We need the rotating shell of a hub motor that is also the drive wheel's rim. Datum: the tyre's middle plane, outboard positive.

Inside sits a ring of magnets, 127.94 mm across, from -7 to +13, bonded in. A 6002 bearing (15 x 32 x 9) lies from +20 to +29 on the end of a fixed axle that stops at +29. At -19 a cover closes the inboard side with a 127.94 mm spigot, 2 mm long, and six M4 screws on a 137 mm circle. A rubber tyre with a 146 mm bore covers -18 to +18 and is vulcanised on.

The tyre carries up to 220 N, 132 N sideways and 12 N·m. The wheel leaves the chassis through an opening that ends at +33.5. Floors are wet with disinfectant, and nothing may get in from outboard. Quantity: 2,000 a year.

A cup with one closed end suits a casting: turned from solid, most of a 146 mm bar would become chips. I choose A356, gravity die cast. At 2,000 a year the die is simple, and the metal is sound enough for threads and a bearing seat. Both sides are then turned.

The wall is 9 mm, from a 128 mm bore to 146 mm outside. The M4 threads sit in its mouth with 2.5 mm of metal on either side. They are 10 mm deep, and their drill points stop short of the tyre's groove, which is 6 mm wide and 1.5 mm deep at the middle plane and keys the rubber.

At +13 the bore steps in by 2 mm, which stops the magnet ring. The floor is 5 mm thick and rises to a boss around the bearing. The boss leaves 1 mm beyond the axle's end and closes with 3 mm of metal, at +33. So no seal is needed outboard, and the wheel still passes the opening.

CAD program (CadQuery, mm):

```python
"""Rim."""

import math
import cadquery as cq

RIM_D, RIM_BORE, RIM_MOUTH, RIM_FLOOR, RIM_BACK, RIM_NOSE = 146, 128, -19, 20, 25, 33
HUB_BOSS_D = 42
COVER_SCREW_R = 68.5
COVER_SCREWS = 6
OUTER_BEARING, OUTER_BEARING_Z = (15, 32, 9, 20.4), RIM_FLOOR  # 6002 to ISO 15
NIP = 0.01  # a side: the bearing's housing is N7
STACK_Z = -7
STACK_W = 20
TYRE_KEY = (6, 1.5)


def around(radius, angle):
    """The point at an angle from -y, toward +x."""
    return radius * math.sin(math.radians(angle)), -radius * math.cos(math.radians(angle))


def spun(points):
    """A half section (r, z) revolved about z."""
    return cq.Workplane("XZ").polyline(points).close().revolve(360, (0, 0, 0), (0, 1, 0))


TAP_DRILL = {3: 2.5, 4: 3.3, 5: 4.2, 6: 5, 8: 6.8}
TAP_RUN_OUT = 3


def tapped(d, depth):
    """A blind tapped hole down from z = 0, with its core hole and drill point."""
    core, floor = TAP_DRILL[d] / 2, -depth - TAP_RUN_OUT
    return spun([(0, 0), (d / 2, 0), (d / 2, -depth), (core, -depth), (core, floor), (0, floor - 0.6 * core)])


AXLE_TIP = OUTER_BEARING_Z + OUTER_BEARING[2]
STACK_END = STACK_Z + STACK_W
RIM_TAP_DEPTH = 10
COVER_HOLES = [around(COVER_SCREW_R, k * 360 / COVER_SCREWS) for k in range(COVER_SCREWS)]
RIM_INSIDE = [(RIM_BORE / 2 + 0.5, RIM_MOUTH), (RIM_BORE / 2, RIM_MOUTH + 0.5), (RIM_BORE / 2, STACK_END), (RIM_BORE / 2 - 2, STACK_END),
              (RIM_BORE / 2 - 2, RIM_FLOOR), (OUTER_BEARING[1] / 2 + 0.5, RIM_FLOOR), (OUTER_BEARING[1] / 2 - NIP, RIM_FLOOR + 0.5),
              (OUTER_BEARING[1] / 2 - NIP, AXLE_TIP), (13, AXLE_TIP), (13, AXLE_TIP + 1)]
RIM_OUTSIDE = [(HUB_BOSS_D / 2 - 2, RIM_NOSE), (HUB_BOSS_D / 2 + 6, RIM_BACK), (RIM_D / 2 - 5, RIM_BACK), (RIM_D / 2, RIM_BACK - 5)]


def tyre_key():
    return (
        cq.Workplane("XY", origin=(0, 0, -TYRE_KEY[0] / 2))
        .circle(RIM_D / 2)
        .circle(RIM_D / 2 - TYRE_KEY[1])
        .extrude(TYRE_KEY[0])
    )


rim = spun([(RIM_D / 2, RIM_MOUTH), *RIM_INSIDE, (0, RIM_INSIDE[-1][1]), (0, RIM_NOSE), *RIM_OUTSIDE])
rim = rim.cut(tyre_key())

cover_tap = tapped(4, RIM_TAP_DEPTH).rotate((0, 0, 0), (1, 0, 0), 180)
for x, y in COVER_HOLES:
    rim = rim.cut(cover_tap.translate((x, y, RIM_MOUTH)))

result = rim
```
